- The gripping surface on each of a robot gripper's two plastic fingers.
- Finger's face: flat, 62 mm long, 47 mm wide at the root and 18 mm at the tip. Its flanks are hollow, with 27.7 mm of width at mid-length.
- When the gripper is shut, the two fingers' faces stand 2 mm apart, and the pads should just meet.
- Grip: 40 N, at times 50 N. It must hold 1.5 kg by friction alone.
- Handled objects may be oily.
- The pads are glued to the fingers' faces. They wear and are replaced by the user.
- 3,000 a year.

Friction decides this part. Two pads pressed with 40 N must hold 1.5 × 9.81 = 14.7 N, so the coefficient has to be at least 14.7 / 80 = 0.18. Dry rubber gives well over that. NBR withstands oil, but whether an oily object of 1.5 kg still holds has to be tested.

Each pad fills half of the 2 mm gap, so the sheet is 1 mm thick. That is thin enough not to let the object sway.

It follows the finger's outline but stays 0.3 mm inside the flanks, so no edge hangs over there to catch and peel. The whole length to the tip is covered, because small things are picked up there. At the tip the pad ends flush, with nothing to spare, so it has to be lined up with the tip when it is glued on; any error in its length then falls at the root.

A flat shape in sheet rubber is cut on a steel-rule die, which is cheap to make and to run for spares.

The model, in build123d:

```python
"""Finger pad. Lies flat; x across the finger, y along it."""

from build123d import *

SLIDER_W = 47
FINGER_L = 62
FINGER_TIP = (9, 3.6)
PAD_T = 1
UP = (0, 0, 1)


def finger_face(inset=0, low=0, high=FINGER_L, corner=0):
    """The gripping face, which narrows toward the tip along hollow flanks; z = 0 at the root."""
    root, tip = SLIDER_W / 2 - inset, FINGER_TIP[0] - inset
    flank = [(root - 0.2, 3), ((root + tip) / 2 - 2.4, FINGER_L / 2), (tip, FINGER_L)]
    with BuildSketch() as sketch:
        with BuildLine():
            Polyline((-flank[0][0], 3), (-root, -1), (root, -1), flank[0])
            ThreePointArc(*flank)
            Line(flank[-1], (-tip, FINGER_L))
            ThreePointArc(*((-x, z) for x, z in flank[::-1]))
        make_face()
        with Locations((0, (low + high) / 2)):
            Rectangle(SLIDER_W, high - low, mode=Mode.INTERSECT)
        if corner:
            fillet(sketch.vertices(), corner)
    return Plane.XZ * sketch.face()


with BuildPart() as part:
    extrude(Rot(-90, 0, 0) * finger_face(0.3), amount=PAD_T, dir=UP)

result = part.part
```
